In a wheel motor, this part holds the stator on the fixed axle. Zero is the axle's shoulder, outward positive. The axle is 18.04 mm, with a key 6 mm wide and 12 mm long, centred at 7.5 mm and standing 2.5 mm proud. The stator has a 70 mm bore, runs from -11.5 to 16.5 mm, and has a 3 mm keyway that must line up with the key.

A rotating boss, 46 mm across, reaches in as far as -10 mm; another rotating face, 40 mm across, lies at 16.5 mm. A sensor board mounts at -15.5 mm with two M3 screws, at 31 mm radius and 32 degrees each side of the key; its lead arrives at 30 mm radius in line with the key. Three 1.8 mm phase wires leave the axle at -5.5 mm and go to the stator's outer end. Torque peaks at 28 N m. Yearly need: 48.

A turned 6061 cup suits this: a 15.5 mm thick web on the axle, and a rim under the stator. The cup is 54 mm wide inside, which leaves 4 mm round the rotating boss, and the web stops 1 mm short of the outer rotating face.

The hub is pressed on the axle, and its broached keyway backs up the press fit. At 28 N m the key's straight flanks would see about 180 MPa alone, below the alloy's 276 MPa.

The stator slides over a 69.92 mm seat, with 0.08 mm for adhesive, against a 74 mm flange. A 3 mm pin in a reamed radial hole stands 1.5 mm proud into the stator's keyway and sets its angle to the sensors.

Twelve 7 mm holes pierce the web. Three pass the phase wires; the others save weight. A 14 mm notch in the rim lets the sensor lead out, and two blind M3 threads hold the board.

The part in CadQuery (millimetres):

```python
"""Stator carrier. z runs outward and the axle's shoulder lies at z = -2, so the brief's places are z + 2."""

import math
import cadquery as cq

COLLAR_TO = -2
STATOR_BORE = 70
STATOR_FROM = -13.5
STACK = 28
PIN_D, PIN_L, PIN_PROUD, PIN_Z = 3, 8, 1.5, 7  # in the stator's keyway: it sets the middle tooth of phase U in line with the middle Hall sensor
CARRIER_D, CARRIER_FLANGE_D, CUP_D, CARRIER_FROM, CARRIER_TO, CARRIER_BORE = STATOR_BORE - 0.08, 74, 54, -17.5, 13.5, 18
WIRE_HOLES, WIRE_HOLE_D, WIRE_HOLE_R, HALL_NOTCH_W, HALL_NOTCH_Z = 12, 7, 21, 14, -5
KEY_W = 6
KEYWAY_TO = 11.8
LEAD_IN = 0.5
HALL_SCREW_R = 31
HALL_SCREW_ANGLE = 32
HALL_TAP = 6.5
HALL_DRILL = 8.5


def polar(radius, angle):
    return radius * math.cos(math.radians(angle)), radius * math.sin(math.radians(angle))


def drill_point(d, angle):
    return d / 2 / math.tan(math.radians(angle / 2))


def turned(*outline):
    """The solid that an outline of (radius, z) sweeps about z."""
    return cq.Workplane("XZ").polyline(outline).close().revolve(360, (0, 0), (0, 1))


def blind_tap(d, pitch, tap, drill):
    """The room of a blind tapped hole that enters at z = 0 and runs up."""
    core = d - pitch
    return turned((0, 0), (d / 2, 0), (d / 2, tap), (core / 2, tap), (core / 2, drill), (0, drill + drill_point(core, 118)))


CARRIER_CUP = [(CUP_D / 2, CARRIER_FROM), (CUP_D / 2, COLLAR_TO), (CARRIER_BORE / 2 + LEAD_IN, COLLAR_TO), (CARRIER_BORE / 2, COLLAR_TO + LEAD_IN), (CARRIER_BORE / 2, CARRIER_TO)]
CARRIER_SEAT = [(CARRIER_D / 2 - LEAD_IN, CARRIER_TO), (CARRIER_D / 2, CARRIER_TO - 1), (CARRIER_D / 2, STATOR_FROM), (CARRIER_FLANGE_D / 2, STATOR_FROM), (CARRIER_FLANGE_D / 2, CARRIER_FROM)]
PIN_HOLE_D, PIN_SUNK = PIN_D - 0.02, PIN_L - PIN_PROUD
PIN_DRILL = (2.8, PIN_SUNK + 0.5)  # the reamer stops short of its point
HALL_SCREWS = [polar(HALL_SCREW_R, s * HALL_SCREW_ANGLE) for s in (-1, 1)]

wire_holes = (
    cq.Workplane("XY")
    .polarArray(WIRE_HOLE_R, 0, 360, WIRE_HOLES)
    .circle(WIRE_HOLE_D / 2)
    .extrude(STACK, both=True)
)
keyway = cq.Workplane("XY").box(KEYWAY_TO, KEY_W, 2 * STACK, centered=(False, True, True))
hall_notch = (
    cq.Workplane("XY", origin=(0, 0, HALL_NOTCH_Z - STACK))
    .box(CARRIER_FLANGE_D, HALL_NOTCH_W, STACK, centered=(False, True, False))
)

carrier = turned(*CARRIER_CUP, *CARRIER_SEAT).cut(wire_holes).cut(keyway).cut(hall_notch)

for x, y in HALL_SCREWS:
    carrier = carrier.cut(blind_tap(3, 0.5, HALL_TAP, HALL_DRILL).translate((x, y, CARRIER_FROM)))

d, deep = PIN_DRILL
pin_hole = (
    turned((0, 0), (PIN_HOLE_D / 2, 0), (PIN_HOLE_D / 2, PIN_SUNK), (d / 2, PIN_SUNK), (d / 2, deep), (0, deep + drill_point(d, 118)))
    .rotate((0, 0, 0), (0, 1, 0), -90)
    .translate((CARRIER_D / 2, 0, PIN_Z))
)

result = carrier.cut(pin_hole)
```
